- Rear half of a toy arm that a child swings round and leaves in a pose. It ends in a fist.
- All sizes in mm from the shoulder pivot, arm plumb: x away from the body, y to the rear, z up.
- Pivot seats in the body: the first from x −0.1 to −3.4, 8.2 high and 7.92 fore and aft; the second a 5.4 bore from x −5.1 to −6.6, with room 8 across and 1.7 deep behind it.
- Joint with the front half: y 0 above z −4, y 5 below z −16.5, smooth between. The front half has a 2.1 socket 4.5 deep at x 6.6, z 0.5; a rebate 0.8 deep under a 0.72 lip; and a screw boss at x 15.8, z −27.7.
- Fist: flat stem 4.2 (x) by 6.2 (y), centred at x 15.8, y 5, entering at z −39.1; flange 8.4 across, starting 1.5 higher.
- Screw: 2.3 × 6, head 4.4.
- 90 N on the fist, 46 below the pivot.
- Yearly: 300,000.

Two halves that close round the fist's stem hold it without a fastener of its own. This half has half of the 4.3 × 6.3 mm opening in its 1.4 mm end wall. The flat sides stop the fist from turning.

The piece is white ABS, moulded and drawn to the rear. Its parting follows the sweep of the joint, so the forearm is split at its middle and has no undercut.

The screw sits where the forearm is thickest, about 17 mm across. Its head sinks into a 4.8 mm well, on a floor 1.4 mm thick. At the shoulder, a 2 mm pin locates the halves, and a tongue 0.7 mm high closes the seam.

Half of the pivot peg is part of the moulding: 11 mm, then 8.2 mm, then a flange of 10.2 mm behind the second bearing. It holds a straight pull at the shoulder. A sideways 90 N on the fist sets its size. An 8 mm peg, which suits the seats in the brief, would see 90 × 46 / 50 mm³ = 83 MPa at its root, too much for ABS, which yields at about 40 MPa. At 11 mm, with a 4 mm hollow that keeps its wall to 3.5 mm, the root sees 90 × 46 / 128 mm³ = 32 MPa. The peg's foot reaches below z −4, where the joint begins to sweep back, so the peg is parted along that sweep with the rest of the arm.

This arm fits only a body with larger seats. The body's designer is asked to make the first 11.2 high and 10.92 fore and aft, and the second an 8.4 bore with room 11 across behind it. The shoulder block round them grows from 11 to 14 mm wide. Its top cannot rise, as the head turns close above it, so both shoulder pivots drop by 1.5 mm, which keeps the 1.1 mm of wall over the seat, and the foot of the block and seats drops by 3 mm. The front half's designer is asked for the same peg, parted along the same sweep. The body's two sides are alike, so the other arm needs this peg too.

The part in CadQuery (millimetres):

```python
"""Left arm rear."""

import math
import cadquery as cq

FRONT, REAR = -1, 1  # the two sides of a parting, along y
WALL = 1.4
DRAFT, BOSS_DRAFT, BORE_DRAFT = 1.5, 1, 0.6
GAP = 0.1  # round a piece that lies in another
TONGUE = (0.82, 0.7)  # how far it lies under the skin, and past the parting
SHOULDER_X = 21
ARM_X, ARM_Y = 15.8, 5  # axis of the forearm
BEND_Z = (-4, -16.5)  # between these the parting sweeps back to the forearm
SHOULDER = [(-15.3, 1.6, 3.6, -3.2, 6.2, 2.2), (-14.9, 0, 5.2, 1.5, 7.6, 2.8), (-11.5, 0, 9.2, 5.8, 9.2, 3), (-6, 0, 12.7, 8.2, 9.2, 3),
            (0, 0, 13, 8.5, 8.5, 2.8), (4.8, 0, 12.3, 6.8, 6.8, 2.6), (7.6, 1.4, 10, 3.9, 3.9, 2.3), (8.2, 5.4, 8, 1.2, 1.2, 2)]
ARMOUR, ARMOUR_H = [(2.6, -19, 0), (4.4, -19, 0), (9.4, -9.8, 12), (12.2, -1.6, 3), (17, 0.5, 0), (17, 13, 0), (2.6, 13, 0)], 0.6
STRIP, STRIP_H = [(3.7, -3.9, 2.8), (10.2, -3.9, 3), (11.4, 13, 0), (4.2, 13, 0)], 1.3
UPPER_ARM = [(-20, 11.4, 20.3, -0.6, 9.4, 2), (-16, 11, 20, -0.6, 9.4, 2), (-10.5, 9, 18.6, 0, 8.4, 2),
             (-5, 5, 14.8, 3.2, 5.6, 2), (-1.5, 4, 11, 3, 3.4, 2)]
SLEEVE, SLEEVE_H = [(5, -13.4, 0), (10.6, -13.4, 2), (14.2, -8, 6), (13.4, -3.6, 0), (5, -3.6, 0)], 0.9  # the upper arm comes out of it
WRIST_Z = -39.1
FOREARM = [(WRIST_Z, 5.8, 0.5), (-37.2, 5.9, 0), (-33.6, 8.2, 7), (-27.3, 8.8, 14), (-21, 7.5, 5), (-18.7, 5.4, 0), (-17.2, 5.2, 0.7)]
ELBOW_BAND = [(-21, 6.6, 0), (-18.9, 6.3, 0.5)]
FOREARM_DISC = (9.3, -27.7, 3)
FIST_STEM = (4.2, 6.2)
END_PLAY = 0.25
FLANGE_T = 1.3
ROOT_R = 0.6
PEG_D, STEM_D, PEG_FLANGE_D = 11, 8.2, 10.2  # the peg is as thick as a sideways 90 N on the fist needs; its stem runs in a second bearing
PEG_RIB_X = 14.4
PEG_RIB_T = 1.5
PEG_CORE = (4, -3.8, 4)  # the hollow in the peg: its diameter, and the x of its ends
PEG_ROOT = [(-2, -7, 0), (3.2, -7, 0), (3.2, 11, 0), (-2, 11, 0)]  # the arm's wall is thicker behind its peg
CLEAR_D, WELL_D, WELL_WALL = 2.5, 4.8, 1
DOWEL_D, DOWEL_L, POST_D = 2, 3, 4
ARM_SCREW = (ARM_X, ARM_Y, -27.7)
ARM_DOWEL = (6.6, 0, 0.5)


def faired(rows):
    """The smooth run that a list of rows steers."""
    for _ in range(5):
        cut = [tuple(u + (v - u) * t for u, v in zip(a, b)) for a, b in zip(rows, rows[1:]) for t in (0.25, 0.75)]
        rows = [rows[0], *cut, rows[-1]]
    return rows


def spaced(rows, count):
    """Rows at even steps along the surface."""
    run = [0]
    for a, b in zip(rows, rows[1:]):
        run.append(run[-1] + math.hypot(b[0] - a[0], max(abs(v - u) for u, v in zip(a[1:4], b[1:4]))))
    out = []
    for k in range(count):
        s = run[-1] * k / (count - 1)
        i = min(sum(r <= s for r in run), len(rows) - 1)
        out.append(tuple(u + (v - u) * (s - run[i - 1]) / (run[i] - run[i - 1]) for u, v in zip(rows[i - 1], rows[i])))
    return out


def sunk(rows, inset):
    """The rows of the surface that lies inset below these (above them, if negative)."""
    low, high, way, out = rows[0][0], rows[-1][0], math.copysign(1, inset), []
    for row in rows:
        z = low + inset * 0.999 + (row[0] - low) * (1 - 1.998 * inset / (high - low))
        near = [(r, math.sqrt(inset**2 - (r[0] - z) ** 2)) for r in rows if abs(r[0] - z) < abs(inset)]
        x0, x1, depth = (way * sign * min(way * sign * r[i] - gain for r, gain in near) for i, sign in ((1, -1), (2, 1), (3, 1)))
        if x1 - x0 > 1 and depth > 0.5:
            out.append((z, x0, x1, depth, sum(r[4] for r, _ in near) / len(near)))
    return out


def oval(z, x0, x1, depth, fullness, y, side):
    """A level section, with its seam away from the side that is kept; square ones get draft on their flanks."""
    points, slope = [], (fullness - 2) * math.tan(math.radians(BOSS_DRAFT))
    for k in range(28):
        turn = 2 * math.pi * k / 28
        u, v = side * math.sin(turn), -side * math.cos(turn)
        reach = (abs(u) ** fullness + abs(v) ** fullness) ** (-1 / fullness)
        width = (x1 - x0) / 2 - slope * side * depth * v * reach
        points.append(cq.Vector((x0 + x1) / 2 + width * u * reach, y + depth * v * reach, z))
    return cq.Wire.assembleEdges([cq.Edge.makeSpline(points, periodic=True, parameters=list(range(29)))])


def arm_parting(z):
    t = min(max((z - BEND_Z[0]) / (BEND_Z[1] - BEND_Z[0]), 0), 1)
    return ARM_Y * t * t * (3 - 2 * t)


def sculpt(rows, side, inset=0, sections=26):
    """A body lofted up through rows, true on one side of its parting."""
    fine = [(z, x0, x1, (front if side == FRONT else back) - side * arm_parting(z), n) for z, x0, x1, front, back, n in faired(rows)]
    fine = sunk(spaced(fine, 400), inset) if inset else fine
    return cq.Workplane(obj=cq.Solid.makeLoft([oval(*row, arm_parting(row[0]), side) for row in spaced(fine, sections)]))


def outline(corners, grow=0):
    """A wire through corners (x, y, radius), given anticlockwise, and moved out by grow."""
    bends = []
    for a, b, c in zip([corners[-1], *corners], corners, [*corners[1:], corners[0]]):
        u = (cq.Vector(b[0], b[1]) - cq.Vector(a[0], a[1])).normalized()
        v = (cq.Vector(c[0], c[1]) - cq.Vector(b[0], b[1])).normalized()
        corner = cq.Vector(b[0], b[1]) + cq.Vector(u.y + v.y, -u.x - v.x) * (grow / (1 + u.dot(v)))
        radius = b[2] and max(b[2] + (grow if u.cross(v).z > 0 else -grow), 0.2)
        turn = math.acos(min(u.dot(v), 1)) / 2
        back = radius * math.tan(turn)
        bends.append([corner - u * back, corner + (v - u).normalized() * (radius / math.cos(turn) - radius), corner + v * back] if radius else [corner])
    edges = []
    for bend, following in zip(bends, [*bends[1:], bends[0]]):
        if len(bend) == 3:
            edges.append(cq.Edge.makeThreePointArc(*bend))
        edges.append(cq.Edge.makeLine(bend[-1], following[0]))
    return cq.Wire.assembleEdges(edges)


def prism(corners, start, end, grow=0, draft=DRAFT):
    """A front outline drawn from one depth to another; it narrows outward by draft."""
    slope = math.tan(math.radians(draft))
    wires = [outline(corners, grow - slope * depth).moved(cq.Location(cq.Plane.named("XZ", (0, depth, 0)))) for depth in (start, end)]
    return cq.Workplane(obj=cq.Solid.makeLoft(wires, True))


def turned(profile, place, side=FRONT):
    """A body of revolution from points (along, radius, fillet), about the x of its place; its seam is away from that side."""
    face = cq.Face.makeFromWires(outline([(p[0], -side * p[1], p[2] if len(p) > 2 else 0) for p in profile]))
    body = cq.Solid.revolve(face, 360.0, cq.Vector(0, 0, 0), cq.Vector(1, 0, 0))
    return cq.Workplane(obj=body.moved(place))


def forearm_discs():
    """The joint discs on both flanks: a rounded rim and a crowned middle."""
    (x, z, r), length = FOREARM_DISC, 2.4
    rim = [(0.2 - length, 0), (-length, r + 0.2), (-0.6, r, 0.16 * r), (-0.5, 0.66 * r), (-0.15, 0.6 * r), (0, 0)]  # a step for the ring groove
    lug = turned(rim, cq.Location(), REAR).intersect(cq.Workplane("XY").box(20, 20, 20, centered=(True, False, True)))
    return lug.translate((x, 0, z)).mirror("YZ", union=True).translate((ARM_X, ARM_Y, 0))


def raised(patch, surface, radius):
    """A panel in relief: what a patch takes of a surface, with its edge rounded."""
    panel = patch.intersect(surface)
    crown = max(panel.faces("not %PLANE").vals(), key=lambda f: f.Area() * abs(f.normalAt().y))
    flanks = [f for f in panel.faces().vals() if not f.isSame(crown) and not (f.geomType() == "PLANE" and abs(f.Center().y) < 1.5)]
    rim = [e for f in flanks for e in f.Edges() if any(e.isSame(c) for c in crown.Edges())]
    return panel.newObject(rim).fillet(radius)


def rod(at, d, length, draft=0):
    """A pin, boss or bore from a point, along y; it widens along its way by draft."""
    wide = d + 2 * length * math.tan(math.radians(draft))
    at, way = cq.Vector(*at), cq.Vector(0, 1, 0)
    return cq.Solid.makeCone(d / 2, wide / 2, length, at, way) if draft else cq.Solid.makeCylinder(d / 2, length, at, way)


def on_parting(shape):
    """The faces that lie in a parting."""
    def lies_in(face):
        points = [edge.positionAt(t) for edge in face.Edges() for t in (0, 0.4)]
        return all(abs(p.y - arm_parting(p.z)) < 0.001 for p in points)

    return [face for face in shape.faces().vals() if lies_in(face)]


def dowel(at):
    profile = [(-0.5, 0), (-0.5, DOWEL_D / 2), (DOWEL_L - 0.4, DOWEL_D / 2 - 0.03), (DOWEL_L, DOWEL_D / 2 - 0.3), (DOWEL_L, 0)]
    return turned(profile, cq.Location(at, (0, 0, 1), -90))


def peg():
    """A pivot peg along x, from the thrust pad at its root down to a flange that lies behind the seat."""
    face = PEG_RIB_X - SHOULDER_X - END_PLAY
    end, r, pad = face - FLANGE_T, PEG_D / 2, PEG_D / 2 + ROOT_R + GAP
    root, stem = -GAP / 2, PEG_RIB_X + PEG_RIB_T + END_PLAY - SHOULDER_X
    return turned([(end, 0), (end, r / 2), (end + 0.1, PEG_FLANGE_D / 2, 0.3), (face - 0.04, PEG_FLANGE_D / 2, 0.3),
                   (face, STEM_D / 2, 0.2), (stem, STEM_D / 2, 0.2), (stem + 0.04, r, 0.3),
                   (root, r, ROOT_R), (root + 0.02, pad), (root + 2, pad), (root + 2, 0)], cq.Location(), REAR)  # the pad's rim reaches the arm's rounded flank


def beyond_parting(side):
    """All that lies past an arm's parting, for the half on that side."""
    top, low = BEND_Z
    return (
        cq.Workplane("YZ", origin=(-50, 0, 0))
        .bezier([(0, top), (0, (2 * top + low) / 3), (ARM_Y, (top + 2 * low) / 3), (ARM_Y, low)])
        .lineTo(ARM_Y, -90)
        .lineTo(-side * 50, -90)
        .lineTo(-side * 50, 50)
        .lineTo(0, 50)
        .close()
        .extrude(120)
    )


def barrel(profile, side, inset=0):
    """A turned part of the forearm, from points (z, radius, fillet); both ends are crowned, for draft."""
    low, high = profile[0][0] + inset, profile[-1][0] - inset
    rim = [(min(max(z, low + 0.3 * k), high - 0.3 * (len(profile) - 1 - k)), r - inset, 0 if inset else f) for k, (z, r, f) in enumerate(profile)]
    return turned([(low - 0.1, 0), *rim, (high + 0.1, 0)], cq.Location((ARM_X, ARM_Y, 0), (0, 1, 0), -90), side)


def upper_arm(side, inset=0):
    """Shoulder and upper arm, with their armour."""
    form = sculpt(SHOULDER, side, inset).union(sculpt(UPPER_ARM, side, inset, sections=12))
    if not inset:
        form = (
            form.union(prism(ARMOUR, -7, 14).intersect(sculpt(SHOULDER, side, -ARMOUR_H)))
            .union(raised(prism(STRIP, -0.5, 14), sculpt(SHOULDER, side, -STRIP_H), 0.5))
            .union(prism(SLEEVE, -7, 14).intersect(sculpt(UPPER_ARM, side, -SLEEVE_H, sections=12)))
        )
    return form


def arm_form(side, inset=0):
    """An arm as a solid; with an inset, the room in it."""
    return upper_arm(side, inset).union(barrel(FOREARM, side, inset))


def arm_skin():
    skin = arm_form(REAR).union(barrel(ELBOW_BAND, REAR)).union(forearm_discs())
    # The peg's foot reaches into the sweep of the joint, so the peg is parted with the arm
    return skin.union(peg()).cut(beyond_parting(REAR))


def arm_seam():
    """The room of the tongue. It runs from above the wrist to the thick wall behind the peg, and keeps clear of the posts."""
    (inset, depth), play = TONGUE, 1.5 * GAP
    low, (x, z, _) = WRIST_Z + 2.5, PEG_ROOT[1]
    zone = [(-2, low, 0), (30, low, 0), (30, 15, 0), (x + 0.5, 15, 0), (x + 0.5, z - 0.5, 0), (-2, z - 0.5, 0)]
    form = arm_form(FRONT, inset).cut(beyond_parting(FRONT))
    up, down = cq.Location((0, 1, 0)), cq.Vector(0, -1 - depth, 0)
    room = cq.Workplane("XY").add([cq.Solid.extrudeLinear(face.moved(up), down) for face in on_parting(form)]).combine()
    room = room.intersect(prism(zone, -10, 10, -play, draft=0))
    for (x, _, z), d in ((ARM_SCREW, WELL_D + 2 * WELL_WALL), (ARM_DOWEL, POST_D)):
        room = room.cut(rod((x, -10, z), d + 2 * (GAP + play), 20))
    return room


# The half shell, with a sunk well and a post for the dowel
room = (
    arm_form(REAR, WALL)
    .cut(prism(PEG_ROOT, -3, 14, draft=-BOSS_DRAFT))
    .cut(rod(ARM_SCREW, WELL_D + 2 * WELL_WALL, 45, BORE_DRAFT))
    .cut(rod(ARM_DOWEL, DOWEL_D + 1, 40, BOSS_DRAFT))
)
shell = arm_skin().cut(room)

# The tongue stands on the parting
seam = arm_seam().solids().vals()
lands = [land for face in on_parting(shell) for solid in seam for land in face.intersect(solid).Faces()]
tongue = [cq.Solid.extrudeLinear(land, cq.Vector(0, -TONGUE[1], 0)) for land in lands]
shell = shell.union(cq.Workplane("XY").add(tongue)).union(dowel(ARM_DOWEL))

# Screw well and its clearance hole
shell = shell.cut(rod((ARM_X, ARM_Y + WALL, ARM_SCREW[2]), WELL_D, 45, BORE_DRAFT)).cut(rod(ARM_SCREW, CLEAR_D, WALL + 1))

# The opening that holds the hand's stem
wrist_seat = (
    cq.Workplane("XY")
    .box(FIST_STEM[0] + GAP, FIST_STEM[1] + GAP, WALL + 1)
    .translate((ARM_X, ARM_Y, WRIST_Z + WALL / 2))
)

core_d, core_start, core_end = PEG_CORE
peg_core = turned(
    [(core_start, 0), (core_start + 0.1, core_d / 2, 0.8), (core_end, core_d / 2), (core_end, 0)],
    cq.Location((0, 0, 0), (1, 0, 0), 90),
)

result = shell.cut(wrist_seat).cut(peg_core)
```
